Inside a service robot's column, two lifts each drag a hanging cable loop, one on either side of the middle. The loops must never touch or tangle, and the fixed cables need places to be tied on both sides. Design the divider.

Take the deck as z = 0 and the column's middle as y = 0. Two uprights face each other at y = ±55. Each has a groove 3.3 mm wide and 5 mm deep over its full height. A plate closes the column at z = 660. The loops hang between z = 110 and 540. On the deck stands a converter, 70 mm wide in y and 32 mm high, which passes through the divider's plane. A network cable 4 mm thick crosses above it at z = 43. From above, a neck housing 40 mm across, with its shaft, reaches down to z = 626, and cables from both sides enter it there. The fixed cables are up to 3.5 mm thick and rise at y = −42, 0 and 42. The divider carries only cables. Ten a year, in a dry body.

Since the wall carries only cables, a flat 3 mm ABS sheet is enough, and it can't short a chafed wire. It is cut on a router with a 3 mm cutter, outline and slots in one set-up, with no special tool to pay for. A laser would melt the edges, and ABS gives off hydrogen cyanide under it.

The sheet is 119.6 mm wide and slides into the uprights' grooves, whose floors are 120 mm apart. At 657.6 mm high it is trapped between deck and top plate with 2.4 mm of play, so it needs no screws. The height needs more play than the width: over this height ABS grows 0.044 mm per kelvin more than the aluminium uprights, so 9 K of warming would use up 0.4 mm, and 20 K would make the sheet 0.5 mm too long. The 2.4 mm last for 54 K.

An opening at the foot, 88 mm wide and 55 mm high, clears the converter and the network cable. One at the top starts 590 mm above the deck, below the neck housing, and lets cables from both sides reach the neck. The loops hang between the two openings and reach neither.

Fifteen pairs of slots, in three columns at 120 mm pitch, leave bridges 6 mm wide. A cable tie loops around a bridge from either side, so no separate mounts are needed.

CAD program (FreeCAD, mm):

```python
"""Cable wall, drawn flat: x is the column's y, and y is its height, with the deck at 310."""

import FreeCAD as App
import Part
from FreeCAD import Vector

TORSO = [(310, 262), (345, 257), (390, 246), (435, 231), (480, 214), (525, 197), (570, 185), (630, 175), (700, 169), (780, 167),
         (860, 167), (940, 168), (1000, 170), (1075, 173)]
DECK_Z = TORSO[0][0]
UPRIGHT = (180, 40)
UPRIGHT_Y = 75
TOP_Z = 970
WALL_T, WALL_GROOVE, WALL_PLAY, TIE_PITCH = 3, 5, 0.4, 120
WALL_HEADROOM = 2.4  # ABS outgrows the aluminium uprights by 0.044 per kelvin
TIE_SPOTS = [(y, z) for y in (-42, 0, 42) for z in range(400, 900, TIE_PITCH)]


def rounded_block(x, y, width, height, radius):
    """A block as thick as the wall, centred on x and y, with rounded upright edges."""
    block = Part.makeBox(width, height, WALL_T, Vector(x - width / 2, y - height / 2, 0))
    upright_edges = [e for e in block.Edges if e.BoundBox.ZLength > WALL_T / 2]
    return block.makeFillet(radius, upright_edges)


def tie_slot(x, y, length, width):
    """A slot along y, centred on x and y."""
    r = width / 2
    h = length / 2 - r
    a, b = Vector(x + r, y - h, 0), Vector(x + r, y + h, 0)
    c, d = Vector(x - r, y + h, 0), Vector(x - r, y - h, 0)
    wire = Part.Wire([
        Part.LineSegment(a, b).toShape(),
        Part.Arc(b, Vector(x, y + h + r, 0), c).toShape(),
        Part.LineSegment(c, d).toShape(),
        Part.Arc(d, Vector(x, y - h - r, 0), a).toShape(),
    ])
    return Part.Face(wire).extrude(Vector(0, 0, WALL_T))


def cable_wall():
    """Stands between the uprights, keeps the two lifts' cable loops apart, and has bridges for cable ties."""
    width = 2 * (UPRIGHT_Y + WALL_GROOVE) - UPRIGHT[1] - WALL_PLAY
    wall = Part.makeBox(width, TOP_Z - DECK_Z - WALL_HEADROOM, WALL_T, Vector(-width / 2, DECK_Z, 0))
    cuts = [rounded_block(0, y, 88, 110, 8) for y in (DECK_Z, TOP_Z - 15)]
    cuts += [tie_slot(x + dx, y, 10, 4) for x, y in TIE_SPOTS for dx in (-5, 5)]
    return wall.cut(cuts)


result = cable_wall()
Part.show(result)
```
